- Closes a servo motor's rear: carries bearing, brake, encoder and two cable connectors; dust-protected (IP50).
- Datum: joint face and axis, forward positive; angles anticlockwise from the right, seen from the shaft end.
- Motor tube: 89.4 mm square, with corner channels and two V grooves down each side; 80 mm bore, 7 mm deep; M4 at R 46.5, 30/150/240/300°; 3 mm dowel at 60°.
- Bearing's steel ring: 41 mm outside, -10.25 to +5.75.
- Brake: seats at +6, three M4 at R 31.25, 90/210/330°; torque 6.5 N m.
- Bearing cap: 60 mm, at -10.5, three M3 at R 25, 30/150/270°.
- Plugs pass at R 32.5, 5.2 mm thick: 13 wide at 150°, 8.8 at 30° and 270°.
- Encoder: 44 mm diameter, from -17 back.
- Connectors: on a plane 43.8 above the axis, centres 21 either side at -18; M2.5 on a 19.8 square; under each an 18 x 1.5 mm seal, and a 15 mm sleeve for its leads.
- Earth screw M4: R 31.5, 190°.
- Cover: on a gasket at -34.5, 0.8 mm thick when fitted; M4 at R 37, 60/120/222/318°.
- 4,000 a year.

So many bosses, windows and openings in one piece call for die casting, in A380, with machining only where something seats. The steel bearing ring goes into the die and is cast in.

A 4.5 mm wall crosses the casting between joint and brake. The bearing boss stands back from it to the cap's face, with three lobes for the cap screws. The plug windows are cast, drafted, and leave 0.4 mm round each plug at their narrowest, so no milling is needed there.

The spigot is turned to 79.96 mm, 6 mm long, with a groove 77.6 mm across and 2.1 mm wide. A 1.5 mm O-ring is squeezed in it from 1.5 to 1.2 mm.

The encoder's room opens to the rear with 1.2° of draft and widens at the top, under the connectors. The connector screws lie outside the connectors' seals, so their threads are blind, with about 1 mm of roof left below the drill point. Cored holes take the thick metal out of the two lower lobes.

CAD program (build123d, mm):

```python
"""Rear housing."""

import math
from build123d import *

FRAME = 89.4
HALF = FRAME / 2
FLANGE_T = 10
HOUSING_L = 160
RIB = 27.5  # a corner channel's walls, from the axis
CHANNEL_R = 43
SEAT_D = 80
TIE_R = 46.5
REAR_TIES = (30, 150, 240, 300)
REAR_PIN = 60
PIN_HOLE = 3.1
PIN_HOLE_L = 4.5
STOCK, DRAFT = 0.5, 1.5  # left for machining; degrees
SPIGOT_D, SPIGOT_L = SEAT_D - 0.04, 6
GLAND_D = 77.6
GLAND_W = 2.1
GLAND_FROM = 2
BAND, REAR_L = 3.5, 34.5
PAD_HALF, PAD_H, LEDGE = 35.7, 43.8, 18.5
WEDGE_AT = 14
LOBE_CORE, LOBE_CORE_D, LOBE_CORE_L = (38.9, -21.6), 5.6, 26  # cored holes in the lower lobes
WALL_T, ROOM_R, ROOM_HALF, ROOM_TOP, ROOM_DRAFT = 4.5, 37, 32.3, 38.2, 1.2
BOSS_D, LOBE_D = 48, 7.5
EARTH_R = 31.5
EARTH_ANGLE = 190
EARTH_POST_D = 8.6
COVER_SCREW_R, COVER_SCREWS = 37, (60, 120, 222, 318)
COVER_BOSS_D, COVER_RIB_W, COVER_THREAD_L, COVER_DRILL_L = 8, 3.2, 6.6, 8  # blind holes
REAR_RING_D = 41
REAR_RING_L = 16
REAR_RING_SUNK = 0.25
ANCHOR_W, ANCHOR_DEPTH = 4, 0.8
CAP_D = 60
CAP_SCREW_R = 25
CAP_SCREWS = (30, 150, 270)
CAP_THREAD_L, CAP_DRILL_L = 7.5, 9.5
TEETH = 12
PITCH = 360 / TEETH
PHASE_TEETH = (6, 5, 4)  # the first coil of U, V and W
THERMOSTAT_TEETH = (0, 1, 2)  # one switch lies on a coil of each phase
PHASE_WAY, THERMOSTAT_WAY, BRAKE_WAY = PITCH * PHASE_TEETH[1], PITCH * THERMOSTAT_TEETH[1], 270
WINDOWS = {PHASE_WAY: 3, THERMOSTAT_WAY: 2, BRAKE_WAY: 2}  # angle: contacts
WAY_R, WAY_PITCH, WINDOW_PLAY = 32.5, 4.2, 0.4
LEAD_PLUG_T = 5.2
BRAKE_R = 31.25
BRAKE_SCREWS = (90, 210, 330)
SWIVEL_AT, SWIVEL_SIDE = -188, 21  # SWIVEL_AT and REAR_AT count from the motor's mounting face, 170 ahead of the joint face
FOOT_HOLES = 19.8
FOOT_THREAD_L, FOOT_DRILL_L = 3.7, 4.4  # blind, since they lie outside the foot's seal
LEAD_WAY_D, LEAD_WAY_L = 15, 17
CLEAR = {2.5: 2.9, 3: 3.4, 4: 4.5}  # clearance holes
COARSE = {2.5: 0.45, 3: 0.5, 4: 0.7, 5: 0.8}  # thread pitches
REAR_AT = -FLANGE_T - HOUSING_L
FLOOR = SPIGOT_L - WALL_T  # in the rear housing, from its joint face
REAR_RING_FROM = SPIGOT_L - REAR_RING_SUNK - REAR_RING_L
BOSS_TOP = REAR_RING_FROM - REAR_RING_SUNK
HANGING = (Align.CENTER, Align.CENTER, Align.MAX)


def polar(radius, angle):
    return radius * math.cos(math.radians(angle)), radius * math.sin(math.radians(angle))


def ring_of(radius, angles, z=0):
    return [(*polar(radius, angle), z) for angle in angles]


def both_sides(corners):
    return corners + [(-x, *rest) for x, *rest in reversed(corners)]


def outline(corners, plane=Plane.XY):
    """A face from corners (x, y) or (x, y, corner radius)."""
    with BuildSketch(plane) as sketch:
        with BuildLine():
            FilletPolyline([c[:2] for c in corners], radius=[c[2] if len(c) > 2 else 0 for c in corners], close=True)
        make_face()
    face = sketch.sketch.face()
    return face if face.normal_at().dot(plane.z_dir) > 0 else -face


def section(corners):
    """The half section of a round piece, from corners (diameter, z) or (diameter, z, corner radius)."""
    return outline([(d / 2, *rest) for d, *rest in corners], Plane.XZ)


def drilled(diameter, depth):
    """A blind hole down from z = 0, with the drill's point."""
    return [(0, 0), (diameter, 0), (diameter, -depth), (0, -depth - 0.18 * diameter)]


def tapped(size, thread, depth):
    """A tapped blind hole down from z = 0."""
    core = size - COARSE[size]
    return [(0, 0), (size, 0), (size, -thread), (core, -thread), *drilled(core, depth)[2:]]


def cored(diameter, depth):
    """A cast blind hole down from z = 0."""
    return [(0, 0), (diameter, 0), (diameter - lean(depth), -depth, 1), (0, -depth)]


def hole_shape(corners):
    with BuildPart() as hole:
        revolve(section(corners), Axis.Z)
    return hole.part


def flipped(points):
    return [Pos(*p) * Rot(180, 0, 0) for p in points]


def lean(depth, degrees=DRAFT):
    """What a drafted diameter gains over a depth."""
    return 2 * depth * math.tan(math.radians(degrees))


def spigot(face, way):
    """The turned outside of a spigot with its O-ring gland, from the joint face outward."""
    steps = [(SPIGOT_D, 0), (SPIGOT_D, GLAND_FROM), (GLAND_D, GLAND_FROM), (GLAND_D, GLAND_FROM + GLAND_W), (SPIGOT_D, GLAND_FROM + GLAND_W),
             (SPIGOT_D, SPIGOT_L - 0.5), (SPIGOT_D - 1, SPIGOT_L)]
    return [(d, face + way * z) for d, z in steps]


def ring_outside(diameter, length):
    """The outside of a cast-in bearing ring, with the groove that anchors it."""
    groove, root = (length - ANCHOR_W) / 2, diameter - 2 * ANCHOR_DEPTH
    return [(diameter, 0), (diameter, groove), (root, groove), (root, groove + ANCHOR_W), (diameter, groove + ANCHOR_W), (diameter, length)]


def rear_band_corners():
    side, rib, belly, flat = HALF - 0.1, RIB - 0.2, HALF - 0.5, CHANNEL_R * math.sqrt(2) - RIB + 0.1
    return both_sides([(rib, -belly, 2.5), (rib, -flat, 3), (flat, -rib, 3), (side, -rib, 1), (side, rib, 1), (PAD_HALF + 0.2, rib, 1.5), (PAD_HALF + 0.2, HALF + 0.1, 0.8)])


def rear_body_corners(side, belly, lobe, inset):
    """A section of the rear housing: channels for the four screws, the lower corner channels and the connector pad."""
    screw_x, screw_y = polar(TIE_R, 300)
    floor, flat = -screw_y - 4.4 - inset, CHANNEL_R * math.sqrt(2) - 0.5 - 1.4 * inset
    return both_sides([(screw_x - 4.4 - inset, -belly, 1.5), (screw_x - 4.4 - inset, -floor, 3.8), (flat - floor, -floor, 3), (flat - lobe, -lobe, 4), (side, -lobe, 1.5),
                       (side, LEDGE - inset, 0.8), (PAD_HALF - inset, LEDGE - inset, 4.5), (PAD_HALF - inset, HALF - 0.1 - inset, 0.6)])


def rear_room(z, shoulders):
    """The encoder room's section at z: round, with bosses for the cover screws; it widens under the connectors."""
    inset = lean(z + REAR_L, ROOM_DRAFT) / 2 + (0 if shoulders else 0.1)
    with BuildSketch(Plane.XY.offset(z)) as room:
        Circle(ROOM_R - inset)
        if shoulders:
            Rectangle(2 * (ROOM_HALF - inset), ROOM_TOP - inset, align=(Align.CENTER, Align.MIN))
            with Locations(*ring_of(COVER_SCREW_R, COVER_SCREWS[:2])):
                Rectangle(COVER_RIB_W + 2 * inset, ROOM_TOP, align=(Align.CENTER, Align.MIN), mode=Mode.SUBTRACT)
        else:
            with PolarLocations(EARTH_R + 1, 1, EARTH_ANGLE):
                Circle(EARTH_POST_D / 2 + inset, mode=Mode.SUBTRACT)
        with Locations(*[Rot(0, 0, angle) * Pos(COVER_SCREW_R, 0) * Rot(0, 0, 90 - angle if shoulders and angle < 180 else 0) for angle in COVER_SCREWS]):
            Circle(COVER_BOSS_D / 2 + inset, mode=Mode.SUBTRACT)
        fillet([v for v in room.vertices() if is_corner(v, room.edges())], 0.8)
    return room.sketch


def is_corner(vertex, edges):
    ways = [e.tangent_at(end) for e in edges for end in (0, 1) if (e.position_at(end) - vertex.center()).length < 1e-4]
    return len(ways) == 2 and abs(ways[0].dot(ways[1])) < 0.999


def foot_screws():
    """The connector feet's screws, as (across, distance along the axis from the motor's mounting face)."""
    return [(side + a * FOOT_HOLES / 2, SWIVEL_AT + b * FOOT_HOLES / 2) for side in (-SWIVEL_SIDE, SWIVEL_SIDE) for a, b in ((-1, -1), (-1, 1), (1, 1), (1, -1))]


def plug_width(contacts):
    return contacts * WAY_PITCH + 0.4


def window(angle, contacts):
    depth = WALL_T + STOCK + 1
    room = 2 * WINDOW_PLAY + lean(WALL_T + 1)
    with BuildPart() as way:
        with BuildSketch(Plane.XY.offset(FLOOR - 1)), PolarLocations(WAY_R, 1, angle):
            RectangleRounded(LEAD_PLUG_T + room, plug_width(contacts) + room, 1.5)
        extrude(amount=depth, taper=DRAFT)
    return way.part


def make_rear_housing(as_cast=False):
    back, front = -REAR_L - STOCK, SPIGOT_L + STOCK
    with BuildPart() as rear:
        extrude(outline(rear_band_corners(), Plane.XY.offset(STOCK)), -STOCK - BAND, taper=DRAFT)
        loft([outline(rear_body_corners(44.3, 43.2, 27, 0), Plane.XY.offset(-BAND)), outline(rear_body_corners(42.2, 41.6, 25.2, 0.5), Plane.XY.offset(back))], ruled=True)
        for side in (1, -1):  # the motor tube's side grooves run out in the taper
            for high in (WEDGE_AT, -WEDGE_AT):
                loft([outline([(side * root, high), (side * (root + 2), high - 4.2), (side * (root + 2), high + 4.2)], Plane.XY.offset(z))
                      for root, z in ((43.1, STOCK), (42.4, back))], ruled=True, mode=Mode.SUBTRACT)
        revolve(section([(0, STOCK), (SPIGOT_D + 1.2, STOCK), (SPIGOT_D + 0.8, front), (0, front)]), Axis.Z)
        # encoder room, bearing boss and lead ways
        loft([rear_room(back, True), rear_room(-BAND, True)], ruled=True, mode=Mode.SUBTRACT)
        loft([rear_room(-BAND, False), rear_room(FLOOR, False)], ruled=True, mode=Mode.SUBTRACT)
        with BuildSketch(Plane.XY.offset(FLOOR)) as boss:
            Circle(BOSS_D / 2 + 0.4)
            with Locations(*ring_of(CAP_SCREW_R, CAP_SCREWS)):
                Circle(LOBE_D / 2 + 0.4)
            fillet([v for v in boss.vertices() if is_corner(v, boss.edges())], 1)
        extrude(amount=BOSS_TOP - STOCK - FLOOR, taper=DRAFT)
        fillet(rear.faces().filter_by(Plane.XY).sort_by(lambda face: abs(face.center().Z - FLOOR))[0].edges(), 0.6)
        for angle, contacts in WINDOWS.items():
            add(window(angle, contacts), mode=Mode.SUBTRACT)
        with Locations(*[(side * LOBE_CORE[0], LOBE_CORE[1], STOCK) for side in (1, -1)]):
            add(hole_shape(cored(LOBE_CORE_D, LOBE_CORE_L)), mode=Mode.SUBTRACT)
        with Locations(*flipped(ring_of(COVER_SCREW_R, COVER_SCREWS, back) + ring_of(EARTH_R, [EARTH_ANGLE], -BAND))):
            add(hole_shape(cored(3.1, COVER_DRILL_L)), mode=Mode.SUBTRACT)
        ring = [(d, REAR_RING_FROM + z) for d, z in ring_outside(REAR_RING_D, REAR_RING_L)]
        revolve(section([(0, BOSS_TOP - STOCK), (REAR_RING_D + 0.4, BOSS_TOP - STOCK), *ring, (REAR_RING_D + 0.4, front), (0, front)]), Axis.Z, mode=Mode.SUBTRACT)
        if as_cast:
            return rear.part
        beyond = 1.5 * FRAME
        revolve(section([(beyond, 0), *spigot(0, 1), (0, SPIGOT_L), (0, front), (beyond, front)]), Axis.Z, mode=Mode.SUBTRACT)
        split(bisect_by=Plane.XY.offset(-REAR_L), keep=Keep.TOP)
        with Locations((0, 0, BOSS_TOP)):
            Cylinder(CAP_D / 2, 2 * STOCK, align=HANGING, mode=Mode.SUBTRACT)
        with Locations((0, PAD_H, -BAND)):
            Box(FRAME, 2, REAR_L, align=(Align.CENTER, Align.MIN, Align.MAX), mode=Mode.SUBTRACT)
        with Locations(*[Pos(side, PAD_H, SWIVEL_AT - REAR_AT) * Rot(-90, 0, 0) for side in (-SWIVEL_SIDE, SWIVEL_SIDE)]):
            Cylinder(LEAD_WAY_D / 2, LEAD_WAY_L, align=HANGING, mode=Mode.SUBTRACT)
        with Locations(*[Pos(x, PAD_H, z - REAR_AT) * Rot(-90, 0, 0) for x, z in foot_screws()]):
            add(hole_shape(tapped(2.5, FOOT_THREAD_L, FOOT_DRILL_L)), mode=Mode.SUBTRACT)
        with Locations(*ring_of(TIE_R, REAR_TIES)):
            Cylinder(CLEAR[4] / 2, BAND, align=HANGING, mode=Mode.SUBTRACT)
        with Locations(*ring_of(TIE_R, [REAR_PIN])):
            add(hole_shape(drilled(PIN_HOLE, PIN_HOLE_L)), mode=Mode.SUBTRACT)
        with Locations(*ring_of(BRAKE_R, BRAKE_SCREWS, SPIGOT_L)):
            Cylinder(CLEAR[4] / 2, WALL_T, align=HANGING, mode=Mode.SUBTRACT)
        with Locations(*ring_of(EARTH_R, [EARTH_ANGLE], SPIGOT_L)):
            Cylinder(2, SPIGOT_L + BAND, align=HANGING, mode=Mode.SUBTRACT)
        with Locations(*flipped(ring_of(CAP_SCREW_R, CAP_SCREWS, BOSS_TOP))):
            add(hole_shape(tapped(3, CAP_THREAD_L, CAP_DRILL_L)), mode=Mode.SUBTRACT)
        with Locations(*flipped(ring_of(COVER_SCREW_R, COVER_SCREWS, -REAR_L))):
            add(hole_shape(tapped(4, COVER_THREAD_L, COVER_DRILL_L)), mode=Mode.SUBTRACT)
    return rear.part


result = make_rear_housing()
```
